On a toy quadcopter's fixed carbon-fibre axle, 1.5 mm thick, each free-running wheel needs an inner stop. The wheel's sleeve ends in a flat ring 3.5 mm across with a 1.65 mm bore, and the stop must sit wherever assembly sets it, so that the wheel keeps 0.4 mm of end play whatever the tolerances of the other pieces. A fall on the wheel's side can push on it with 10 N along the axle; it never has to come off, and a year's production takes 200,000.

Since the position is set at assembly, the rod gets no groove or shoulder: the collar slides on freely and is glued in a jig. ABS bonds well with cyanoacrylate, and a ring this simple moulds on a plain core pin.

The bore is 1.56 mm, which leaves 0.03 mm a side for the glue to wick into. A 0.3 mm lead-in at the inner face helps the rod in and takes the drop of glue, away from the wheel.

With a length of 2 mm, about 1.7 mm of bore holds. The bonded area is π × 1.5 × 1.7 = 8 mm², so 10 N shears the glue at 1.25 MPa. The outside is 3.7 mm, and the edge on the wheel's side is rounded by 0.3 mm, which leaves a flat 3.0 mm across for the sleeve to bear on.

CAD program (FreeCAD, mm):

```python
"""Axle collar. The rod enters at z = 0, where the lead-in takes the glue; the wheel bears on the other face."""

import FreeCAD as App
import Part
from FreeCAD import Vector

AXLE_D = 1.5
GLUED_BORE = AXLE_D + 0.06
AXLE_COLLAR_D, AXLE_COLLAR_L = 3.7, 2

r, bore = AXLE_COLLAR_D / 2, GLUED_BORE / 2

collar = Part.makeCone(r, r - 0.04, AXLE_COLLAR_L)
rim = [e for e in collar.Edges if e.CenterOfMass.z > AXLE_COLLAR_L - 0.01]
collar = collar.makeFillet(0.3, rim)

rod_hole = Part.makeCylinder(bore, AXLE_COLLAR_L + 2, Vector(0, 0, -1))
lead_in = Part.makeCone(bore + 0.3, bore, 0.3)

result = collar.cut(rod_hole).cut(lead_in)
Part.show(result)
```
